Each wheel bearing housing on our robot is drawn against the inside of a 5 mm aluminium hull plate by four M8 screws from outside. They sit on a 90 mm circle, at 60, 120, 240 and 300 degrees from the horizontal. The housing's 60 mm spigot stands 3 mm out of the plate. To tension the drive chains, the front and rear housings slide 12 mm horizontally, so the plate has slots there: 60.4 mm wide for the spigot and 9 mm wide for the screws. Design the piece that goes under the screw heads. It must spread their load over the slots and keep mud out of them at both ends of travel. A sprocket turns 8.3 mm off the plate. The link plates of its chain run closer, 5.6 mm off the plate, but nowhere nearer to the axis than 53.6 mm. Volume: 150 a year.

A flat ring does both jobs. It moves with the housing, so it has to cover the slots wherever the housing stands. At one end of travel, the far end of a screw slot is centred 22.5 + 12 = 34.5 mm along and 39 mm up. That is 52.1 mm from the axis, or 56.6 mm with the slot's own radius. A 116 mm ring reaches 58 mm and still covers it.

Mild steel, zinc plated, bridges the 9 mm slots under the screw heads without denting as aluminium would. It is 2 mm thick. With button heads 4.4 mm high, the stack stands 6.4 mm off the plate and leaves 1.9 mm to the sprocket. That is higher than the chain's inner side, but the 14 mm heads reach only 45 + 7 = 52 mm from the axis and pass 1.6 mm inside the chain. Only the ring itself lies under the chain, 3.6 mm below its link plates.

The 60.4 mm centre hole slips over the spigot, and four 8.4 mm holes take the screws. Everything is cut by laser in one pass.

The part in build123d (millimetres):

```python
"""Clamp ring. It bridges and covers the slots in the hull's side."""

import math
from build123d import *

PZ = (0, 0, 1)
NZ = (0, 0, -1)
CUT = Mode.SUBTRACT


def polar(r, angle, about=(0, 0)):
    return about[0] + r * math.cos(math.radians(angle)), about[1] + r * math.sin(math.radians(angle))


SPIGOT_D = 60
HOUSING_CIRCLE = 90
CLAMP_RING = (116, 2)
HOUSING_SCREWS = [polar(HOUSING_CIRCLE / 2, angle) for angle in (60, 120, 240, 300)]


def on(at, way=PZ, x=None):
    """A place whose z points that way."""
    return Plane(at, x_dir=x, z_dir=way).location


def outline(*corners, plane=Plane.XY):
    """A sketch through corners (x, y), or (x, y, radius) where they are rounded."""
    with BuildSketch() as sketch:
        with BuildLine():
            Polyline([c[:2] for c in corners], close=True)
        make_face()
        for x, y, radius in (c for c in corners if len(c) == 3):
            fillet(sketch.vertices().sort_by_distance((x, y, 0))[0], radius)
    return plane * sketch.sketch


def turned(*corners, at=Location(), mode=Mode.ADD):
    """Revolves a half section about z. Corners are (diameter, z), or (diameter, z, chamfer)."""
    points, ring = [], [Vector(c[0] / 2, c[1]) for c in corners]
    for k, corner in enumerate(corners):
        near = (ring[k - 1], ring[(k + 1) % len(ring)])
        points += [ring[k] + (p - ring[k]).normalized() * corner[2] for p in near] if len(corner) == 3 else [ring[k]]
    revolve(at * outline(*[(p.X, p.Y) for p in points], plane=Plane.XZ), Axis.Z.located(at), mode=mode)


def boss(at, way, d, length, mode=Mode.ADD):
    with Locations(on(at, way)):
        Cylinder(d / 2, length, align=(Align.CENTER, Align.CENTER, Align.MIN), mode=mode)


def bore(at, way, d, depth, lead=0):
    """A hole, with a lead-in chamfer or countersink at its mouth."""
    mouth = [(d + 2 * lead, 0), (d, lead)] if lead else [(d, 0)]
    turned((0, 0), *mouth, (d, depth), (0, depth), at=on(at, way), mode=CUT)


def holes(points, d, top, depth=None, lead=0):
    """Holes down from the face at z = top, through to z = 0 if no depth is given."""
    for x, y in points:
        bore((x, y, top), NZ, d, depth or top, lead)


d, thick = CLAMP_RING
with BuildPart() as piece:
    boss((0, 0, 0), PZ, d, thick)
    holes([(0, 0)], SPIGOT_D + 0.4, thick)
    holes(HOUSING_SCREWS, 8.4, thick)

result = piece.part
```
